We need the piece that joins one wheel's steering pivot to the end of a side beam; 2,000 a year. Datum: the pivot's axis at mid-height, x outboard, y towards the beam's middle, z up.

- Beam: a square socket of 67.5 mm, corners R5, 41 deep, centred on x = -44, z = 0, its mouth at y = 58. Four M8 screws come through its top and bottom walls, 4.35 thick, at x = -65 and -23, y = 78.
- Pivot: two bearings 25 x 47 x 12, centred at z = -27.5 and 24.5, with their outer rings in your piece.
- Wheel arm: its jaws lie at z = ±35 and its throat 37 from the axis. It swings 30° towards the beam and 60° away.

The wheel pushes up with as much as 800 N, 106 mm outboard of the axis. The piece works in the open, in rain and road salt.

The wheel's 800 N at 106 mm make 85 N m, so each bearing takes 1.6 kN over their 52 mm spacing. The section is the same from top to bottom, so I saw 68.2 mm slices from a 6061 extrusion. That leaves 0.9 mm to each jaw, and the two lightening windows come free with the profile.

One bore from below holds both bearings, so they line up. It ends under a 3.6 mm lip, against which the upper bearing pushes when the wheel is loaded. The ring round the bore is 58 mm across, which leaves a 5.5 mm wall and passes the arm's throat by 8.

A tenon 40 mm long is milled to 67.4 mm, 0.1 under the socket, with 1 mm lead-ins. It carries the load by its faces, and the four M8 threads, 20 deep, only hold it in. Powder coat keeps the salt off. Tenon, bore and threads are masked for it: at 0.06 to 0.1 mm a face, the coat would bring the tenon to 67.52 mm or more, too large for the socket, and would spoil the bearings' press fit. The bare tenon goes in with grease against the salt.

The part in CadQuery (millimetres):

```python
"""Knuckle B."""

import math
import cadquery as cq

BOTH = (-1, 1)
PITCH = {3: 0.5, 4: 0.7, 5: 0.8, 6: 1, 8: 1.25, 10: 1.5}


def polar(r, angle):
    return (r * math.cos(math.radians(angle)), r * math.sin(math.radians(angle)))


WHEELBASE = 660
BEARINGS = {"6003": (17, 22.8, 35, 10), "6004": (20, 27, 42, 12), "6005": (25, 32, 47, 12)}  # bore, inner ring, outside, width
SEATS = {size: outside - 0.015 for size, (_, _, outside, _) in BEARINGS.items()}  # the outer rings are pressed into aluminium
KINGPIN_X, KINGPIN_Y = 196, WHEELBASE / 2
BEAM_X = 152
BEAM_Z = 205
BEAM_END = 272
KNUCKLE, KNUCKLE_R, KNUCKLE_LIP_D, KNUCKLE_COLLAR, KNUCKLE_TAP = 68.2, 29, 38, 74, 20
SOCKET, SOCKET_R, TENON, TENON_PLAY, TENON_LEAD = 67.5, 5, 40, 0.1, 1  # tenon and socket are both milled
KNUCKLE_PORTS = [(BEAM_X - KINGPIN_X + s * 21, BEAM_END - KINGPIN_Y - TENON / 2) for s in BOTH]
PIVOT_BEARINGS = (171.5, 223.5)


def outline(points):
    """A closed wire with corners (x, y), or (x, y, radius) where they are round."""
    corners = [cq.Vector(p[0], p[1]) for p in points]
    wire = cq.Workplane("XY")
    for k, p in enumerate(points):
        at, radius = corners[k], p[2] if len(p) > 2 else 0
        back, on = (corners[k - 1] - at).normalized(), (corners[(k + 1) % len(points)] - at).normalized()
        half = back.getAngle(on) / 2
        run = radius / math.tan(half) if radius else 0
        start = at + back * run
        wire = wire.lineTo(start.x, start.y) if k else wire.moveTo(start.x, start.y)
        if radius:
            middle = at + (back + on).normalized() * (radius / math.sin(half) - radius)
            end = at + on * run
            wire = wire.threePointArc((middle.x, middle.y), (end.x, end.y))
    return wire.close()


x, mouth = BEAM_X - KINGPIN_X, BEAM_END - KINGPIN_Y
(left, right), (outer, inner) = ([x + s * width / 2 for s in BOTH] for width in (KNUCKLE, KNUCKLE_COLLAR))
seat, half = SEATS["6005"] / 2, KNUCKLE / 2
lip = PIVOT_BEARINGS[1] + BEARINGS["6005"][3] - BEAM_Z

part = (
    outline([(left, mouth - TENON, 1), (right, mouth - TENON, 1), (right, mouth), (inner, mouth, 1), (inner, mouth + 9, 10), polar(KNUCKLE_R - 0.3, -42), polar(KNUCKLE_R - 0.3, 166),
             (-42, -44, 10), (outer, mouth + 6, 3), (outer, mouth, 1), (left, mouth)])
    .extrude(half, both=True)
    .union(cq.Workplane("XY").circle(KNUCKLE_R).extrude(half, both=True))
    .cut(cq.Workplane("XY").circle(KNUCKLE_LIP_D / 2).extrude(half, both=True))
    .cut(cq.Workplane("XY").box(22, 28, KNUCKLE).edges("|Z").fillet(5).translate((x, mouth - TENON / 2, 0)))
    .cut(outline([(-36, -53, 3), (-17, -53, 3), (3, -32, 2), (-27, -22, 2)]).extrude(half, both=True))
)

tenon = (
    cq.Workplane("XY")
    .box(SOCKET - TENON_PLAY, TENON, SOCKET - TENON_PLAY)
    .edges("|Y")
    .fillet(SOCKET_R + 0.5)
    .faces("<Y")
    .edges()
    .chamfer(TENON_LEAD)
)
stock = cq.Workplane("XY").box(80, TENON, 80).cut(tenon)
part = part.cut(stock.translate((x, mouth - TENON / 2, 0)))

bore = (
    cq.Workplane("XZ")
    .polyline([(0, -half), (seat + 0.5, -half), (seat, -half + 0.5), (seat, lip), (0, lip)])
    .close()
    .revolve(360, (0, 0), (0, 1))
)
part = part.cut(bore)

# Blind tapped holes; the drill goes three pitches deeper.
for s in BOTH:
    for d, depth in ((8, KNUCKLE_TAP), (8 - PITCH[8], KNUCKLE_TAP + 3 * PITCH[8])):
        holes = cq.Workplane("XY").workplane(offset=s * half).pushPoints(KNUCKLE_PORTS).circle(d / 2).extrude(-s * depth)
        part = part.cut(holes)

result = part.mirror("XZ")
```
